At the right end of each guide rail a drive belt must be pulled tight and held. The belt is fixed to a small slide in the rail's top slot; your piece anchors the screw that pulls this slide outward.

Measure from the rail's end face and its underside. The rail is 38.1 mm square, with an M5 nut slot along the middle of each side. The slide's end lies 6 mm inside the rail, with an M4 thread, 12 mm deep, on the centre line, 33 mm up.

The pull is at most 300 N. The bed lies level with the rail's underside and a knife head passes 57 mm above it. Along the rail's sides, reach no further than 32 mm in from the end and 9 mm out, screw heads included: an end stop and the turning knife need the rest. 600 a year; framing-shop dust.

The belt pulls the piece toward the rail, so I let the rail's end face take the force. A fork slips over the end, its 13 mm wall bears on the face, and the side screws only keep it in place.

It is milled from aluminium in one piece. The opening is 38.3 mm, 0.2 mm over the rail. The ears are 4.9 mm thick and 29 mm long, inside the room beside the end stop and the knife, with a 5.5 mm hole each at the rail's mid-height, 19 mm from the end, for an M5 button-head screw into the side slot. Its 2.75 mm head ends 7.75 mm out from the rail; a cap head would end 10 mm out, too far.

The pull screw's 4.5 mm hole lies 33 mm up, in line with the slide's thread. An M4 x 25 screw passes the wall and the 6 mm gap, and starts with 6 mm of thread; that gap is the take-up. The underside clears the bed by 0.55 mm.

The part in build123d (millimetres):

```python
"""Tensioner. A fork over the rail's right end; its screw pulls the slide that holds the belt."""

from build123d import *

CLEAR = {2: 2.4, 3: 3.4, 4: 4.5, 5: 5.5, 6: 6.6}
RAIL = 38.1
TENSIONER_END, TENSIONER_EAR, TENSIONER_WALL, TENSIONER_H, EAR_SCREW_X, TENSIONER_PLAY = 13, 29, 5, 41, -19, 0.2
PULL_Z = 33
UP = (0, 0, 1)
RIGHT = (1, 0, 0)
BACK = (0, 1, 0)
SIDES = (-1, 1)
HIGH = (Align.CENTER, Align.CENTER, Align.MAX)


def at(x, y, z, way=UP, x_way=None):
    return Plane((x, y, z), x_way or (BACK if way[0] else RIGHT), way).location


EAR_SCREWS = [at(EAR_SCREW_X, side * (RAIL / 2 + TENSIONER_WALL), RAIL / 2, (0, side, 0)) for side in SIDES]
PULL_SCREW = at(TENSIONER_END, 0, PULL_Z, RIGHT)


def drill(places, d, depth):
    with Locations(*places):
        Cylinder(d / 2, depth, align=HIGH, mode=Mode.SUBTRACT)


def block(x, y, z, mode=Mode.ADD):
    with Locations((sum(x) / 2, sum(y) / 2, sum(z) / 2)):
        Box(abs(x[1] - x[0]), abs(y[1] - y[0]), abs(z[1] - z[0]), mode=mode)


inner = (RAIL + TENSIONER_PLAY) / 2
with BuildPart() as fork:
    with BuildSketch(Plane((-TENSIONER_EAR, 0, RAIL / 2 + 2), BACK, RIGHT)):
        RectangleRounded(RAIL + 2 * TENSIONER_WALL, TENSIONER_H, 2)
    extrude(amount=TENSIONER_EAR + TENSIONER_END)
    block((-TENSIONER_EAR, 0), (-inner, inner), (0, 2 * RAIL), Mode.SUBTRACT)
    drill(EAR_SCREWS, CLEAR[5], TENSIONER_WALL)
    drill([PULL_SCREW], CLEAR[4], TENSIONER_END)

result = fork.part
```
